Four columns hold up the waist deck of a one-metre robot, and with it the computer, torso and head.

- They stand between two 3 mm aluminium decks whose facing surfaces are 220 mm apart.
- Places, from the neck axis: x = ±130, y = -112 and 56. Each deck has a 5.5 mm hole there, reached by a screw from its far side.
- A moulded skirt surrounds them; at the top its inner face is 26 mm from a column's axis.
- Worst load: a sideways push of 70 N, 700 mm above the floor and 489 mm above the columns' feet. It is shared by all four.
- Dry, indoors.
- The length must be the same for all four, or the deck will rock.
- 4,000 a year.

At 4,000 short columns a year, standard 20 × 20 mm slotted aluminium profile beats any special piece. It is sawn to 220 mm and tapped, and its section needs no tooling.

The push gives 70 × 0.489 = 34 N m at the feet. Over the 260 mm between left and right columns that is 132 N a side, or 66 N in each column, which is little for this section. Each also takes 17.5 N sideways. With both ends held, that bends it with 17.5 × 0.11 = 1.9 N m at the joint.

The square end resists this. With 2 kN in its screw, the foot begins to lift only at about 2,000 × 0.02 / 6 = 6.7 N m.

The profile's core hole is tapped M5, 14 mm deep at each end, so an M5 × 16 screw through the 3 mm deck engages 13 mm. The column's face stays 16 mm from the skirt.

The part in build123d (millimetres):

```python
"""Lower upright: one column, with the origin on its own axis at its foot, and z up."""

from build123d import *

HULL_TOP = 138
DECK_T, HEM_DECK_Z, WAIST_DECK_Z, SHOULDER_DECK_Z = 3, 208, 431, 722
BASE_TOP, HEM_TOP, WAIST_TOP, SHOULDER_TOP = (z + DECK_T for z in (HULL_TOP, HEM_DECK_Z, WAIST_DECK_Z, SHOULDER_DECK_Z))
PROFILE = 20
UPRIGHT_THREAD = 14


def profile():
    """20 x 20 slot profile with a core hole for M5."""
    with BuildSketch() as section:
        RectangleRounded(PROFILE, PROFILE, 1.5)
        with PolarLocations(0, 4):
            Polygon((4, -2.6), (6.9, -5.5), (8.2, -5.5), (8.2, -3.1), (11, -3.1), (11, 3.1), (8.2, 3.1), (8.2, 5.5), (6.9, 5.5), (4, 2.6), align=None, mode=Mode.SUBTRACT)
        Circle(2.1, mode=Mode.SUBTRACT)
    return section.sketch


LOWER_L = WAIST_DECK_Z - HEM_TOP
length = LOWER_L

with BuildPart() as bar:
    extrude(profile(), length)
    with Locations((0, 0, 0), (0, 0, length)):
        Hole(2.5, UPRIGHT_THREAD)

result = bar.part
```
